Design the ground runner for one side of a spraying drone's landing gear. Its middle is the datum.

Two legs stand on it, 138 mm ahead of and behind the middle. Each ends in a plastic tee with a 20.2 mm bore, 38 mm long, that slides over the runner. An M5 screw from below passes through runner and tee into the leg. The legs lean 7 degrees towards the middle as they rise.

A foam foot with a 19 mm bore, 130 mm long, is pushed over each end, centred 242 mm from the middle. Only the feet touch the ground. A rubber plug closes each end.

A hard landing puts 234 N on each foot. Expect mud, wet crop and fertiliser, and keep the weight down. Yearly quantity: 1,200.

The tees set a 20 mm outside diameter, and the foam feet grip that with 1 mm of stretch. The outer ends of the feet give the length, 614 mm.

The worst section is at a leg screw. The foot pushes up 104 mm further out, which makes 234 x 104 = 24 N m. The screw hole cuts the top and bottom walls, where bending is highest. A 20 x 2 mm tube in 6061-T6 keeps a section modulus of about 285 mm³ there, so it bears 85 MPa against a yield near 276 MPa. A solid bar would weigh nearly three times as much.

Both holes are 5.5 mm, clearance for M5, and lie 138 mm from the middle. They are drilled 7 degrees off square, leaning towards each other as they rise, so that the screws run straight into the legs.

The tube is sawn, drilled in a jig and anodised.

CAD program (CadQuery, mm):

```python
"""Skid. It lies along z from one end, so its middle is at z = 307; x looks up towards the legs."""

import math
import cadquery as cq

CLEAR = {3: 3.4, 4: 4.5, 5: 5.5}  # clearance holes
GEAR_D = 20
GEAR_WALL = 2
SKID_L = 614
LEG_FOOT_Y = 138
LEG_RAKE = 7
SIDES = (-1, 1)


def sin(angle):
    return math.sin(math.radians(angle))


def cos(angle):
    return math.cos(math.radians(angle))


def tube(d, wall, length):
    return cq.Workplane("XY").circle(d / 2).circle(d / 2 - wall).extrude(length)


def gear_tube(length, *holes):
    """A gear tube along z, with cross holes for M5: (height, direction)."""
    piece = tube(GEAR_D, GEAR_WALL, length)
    for z, way in holes:
        plane = cq.Plane(origin=(0, 0, z), xDir=(0, 1, 0), normal=way)
        piece = piece.cut(cq.Workplane(plane).circle(CLEAR[5] / 2).extrude(GEAR_D, both=True))
    return piece


SKID_HOLES = tuple((SKID_L / 2 + s * LEG_FOOT_Y, (cos(LEG_RAKE), 0, -s * sin(LEG_RAKE))) for s in SIDES)

result = gear_tube(SKID_L, *SKID_HOLES)
```
